All motors and electronics of a pool cleaner sit in one sealed box, 3 m under water at worst. This cover closes it and carries the pump. Datum: the box's rim plane, on the pump's axis.

- The box's opening spans x -35.5 to 74.5, y ±90, with 12 mm corners. A flat flange 19 mm wide surrounds it.
- A 3 mm rubber cord lies in a groove 2.3 mm deep in that flange, centred 5 mm outside the opening.
- The pump motor hangs inside: 16 mm pilot, four M4 threads on a 40 mm circle, 8 mm shaft at 2,800 rpm. The propeller begins 24 mm above the datum.
- A flow guide is screwed on at (±37, ±37), 21 mm above the datum.
- A cable socket with an M16 stem sits at (-9.5, -70) and a sensor with an M10 stem at (-9.5, 70).
- Pool water to 45 °C; 30,000 a year.

Water at 3 m presses with 0.03 MPa. Over about 120 x 190 mm inside the cord that is some 680 N, pushing the cover onto its seal. What matters is that the plate stays flat between screws, so I use glass-filled PBT, which is stiff and takes up little water.

The plate is 3.5 mm thick with twelve screws round the flange. Ribs 5 and 6 mm high cross it, and one 10 mm high stands over each short side of the cord, where the screws lie furthest apart. A lip underneath locates the cover in the opening.

The shaft is the likeliest leak. A neck round it holds two lip seals; the outer one keeps grit from the inner. It ends 18.5 mm up, clear of the propeller. The same bore centres the motor, which keeps shaft and seals in line. The motor's four M4 screws pass through the plate from the wet side, so each must have an O-ring under its head. Four posts carry the flow guide, and plain holes take socket and sensor.

The model, in CadQuery:

```python
"""Block cover. Z points out of the box; the brief's datum lies at (19.5, 0, 16) here."""

import math
import cadquery as cq

SIDES = (-1, 1)  # right, left
DRAFT = 1
DEEP_DRAFT = 0.6  # the plate's edge and the guide's screw holes
BODY_SCREW = dict(d=4.2, long=16, pilot=3.3, clear=4.6, boss=9)
SMALL_SCREW = dict(d=3.5, long=13, pilot=2.8, clear=3.9, boss=7.5)


def polar(centre, r, angle):
    return (centre[0] + r * math.cos(math.radians(angle)), centre[1] + r * math.sin(math.radians(angle)))


BLOCK_X = (-16, 94)
BLOCK_HALF = 90
BLOCK_R = 12
BLOCK_RIM = 16
BLOCK_WALL = 3.5
FLANGE_W = 19
GROOVE_OUT = 5
SCREW_OUT, SEAL_RIB = 13, (-10, 97, 2.6, 10)  # the screws' distance from the inner wall; rib over each short side of the gasket: x from, x to, thickness, height
BLOCK_SCREWS = [*((x, y) for x in (BLOCK_X[0] - SCREW_OUT, BLOCK_X[1] + SCREW_OUT) for y in (-46, 0, 46)), *((37, s * (BLOCK_HALF + SCREW_OUT)) for s in SIDES),
                *(polar((x, s * (BLOCK_HALF - BLOCK_R)), BLOCK_R + SCREW_OUT, s * angle) for x, angle in ((BLOCK_X[0] + BLOCK_R, 125), (BLOCK_X[1] - BLOCK_R, 30)) for s in SIDES)]
SEAL, OUTER_SEAL = dict(d=8, outer=16, w=7), dict(d=8, outer=18, w=7)
PUMP_X = 19.5
PUMP_MOTOR = dict(d=60, long=75, pilot=16, pilot_h=2.5, circle=40, screw=4, deep=8, shaft=39.5, flat=15.5)
GUIDE_Z = 37
GUIDE_POST = 37
SOCKET_AT = (10, -70)
SENSOR_AT = (10, 70)
SOCKET = dict(d=16, pitch=1.5, head=25, high=3, ring=(17, 2), flats=22, nut=5)  # threaded stems, each with an O-ring under its head and a nut inside
SENSOR = dict(d=10, pitch=1, head=18, high=5, ring=(12, 1.5), flats=14, nut=4)
STEM_PLAY = 0.2


def tan(degrees):
    return math.tan(math.radians(degrees))


def cos(degrees):
    return math.cos(math.radians(degrees))


def block_plan(z, grow):
    """The block's rounded outline at height z, its sides moved out by grow."""
    length, width = BLOCK_X[1] - BLOCK_X[0], 2 * BLOCK_HALF
    return (
        cq.Workplane("XY", origin=(sum(BLOCK_X) / 2, 0, z))
        .rect(length - 2 * BLOCK_R, width - 2 * BLOCK_R)
        .offset2D(BLOCK_R + grow)
    )


COVER_TOP = BLOCK_RIM + BLOCK_WALL
PUMP_SCREWS = [polar((PUMP_X, 0), PUMP_MOTOR["circle"] / 2, 90 * k) for k in range(4)]
GUIDE_SCREWS = [(PUMP_X + a * GUIDE_POST, b * GUIDE_POST) for a in SIDES for b in SIDES]
PUMP_SEAL_Z = [COVER_TOP + 0.5 + k * SEAL["w"] for k in range(2)]

seal, guard, spigot = SEAL["outer"] / 2, OUTER_SEAL["outer"] / 2, PUMP_MOTOR["pilot"] / 2 + 0.05
(low, high), top = PUMP_SEAL_Z, PUMP_SEAL_Z[1] + SEAL["w"] + 0.5

plate = block_plan(BLOCK_RIM, FLANGE_W / cos(DEEP_DRAFT)).extrude(BLOCK_WALL, taper=DEEP_DRAFT)
register = block_plan(BLOCK_RIM, -0.3 / cos(3)).extrude(-3, taper=3).cut(
    block_plan(BLOCK_RIM - 4, -2.3 / cos(3) + 4 * tan(3)).extrude(5, taper=3)
)

# ribs, pump boss and guide posts
x0, x1, thick, tall = SEAL_RIB
line = BLOCK_HALF + GROOVE_OUT
cover = (
    plate.union(register)
    .copyWorkplane(cq.Workplane("XY", origin=(0, 0, COVER_TOP)))
    .pushPoints([(66, 0), (88, 0)])
    .rect(2.4, 2 * line)
    .extrude(6, taper=DRAFT)
    .pushPoints([((BLOCK_X[0] + 4 + 88) / 2, s * 50.2) for s in SIDES])
    .rect(88 - (BLOCK_X[0] + 4), 2.4)
    .extrude(5, taper=DRAFT)
    .pushPoints([((x0 + x1) / 2, s * line) for s in SIDES])
    .rect(x1 - x0, thick)
    .extrude(tall, taper=DRAFT)
    .pushPoints([(PUMP_X, 0)])
    .circle(guard + 3)
    .extrude(top - COVER_TOP, taper=DRAFT)
    .pushPoints(GUIDE_SCREWS)
    .circle((SMALL_SCREW["boss"] + 0.6) / 2)
    .extrude(GUIDE_Z - COVER_TOP, taper=DRAFT)
)

bore = (
    cq.Workplane("XZ", origin=(PUMP_X, 0, 0))
    .polyline([(0, BLOCK_RIM), (spigot + 0.4, BLOCK_RIM), (spigot, BLOCK_RIM + 0.4), (spigot, low - 1.3), (seal - 2, low - 1.3), (seal - 2, low), (seal, low), (seal, high - 0.5), (seal + 0.3, high),
               (guard, high), (guard, top - 0.5), (guard + 0.3, top), (0, top)])
    .close()
    .revolve(360, (0, 0, 0), (0, 1, 0))
)

cover = (
    cover.cut(bore)
    .copyWorkplane(cq.Workplane("XY", origin=(0, 0, COVER_TOP)))
    .pushPoints(BLOCK_SCREWS)
    .hole(BODY_SCREW["clear"])
    .pushPoints(PUMP_SCREWS)
    .hole(4.3)
    .pushPoints([SOCKET_AT])
    .hole(SOCKET["d"] + STEM_PLAY)
    .pushPoints([SENSOR_AT])
    .hole(SENSOR["d"] + STEM_PLAY)
)

# The cored holes for thread-forming screws; they have their size half way along the thread.
pilot_d = SMALL_SCREW["pilot"] + (SMALL_SCREW["long"] - 3) * tan(DEEP_DRAFT)
cover = (
    cover.copyWorkplane(cq.Workplane("XY", origin=(0, 0, GUIDE_Z)))
    .pushPoints(GUIDE_SCREWS)
    .circle(pilot_d / 2)
    .cutBlind(-(GUIDE_Z - COVER_TOP - 2), taper=DEEP_DRAFT)
)

result = cover
```
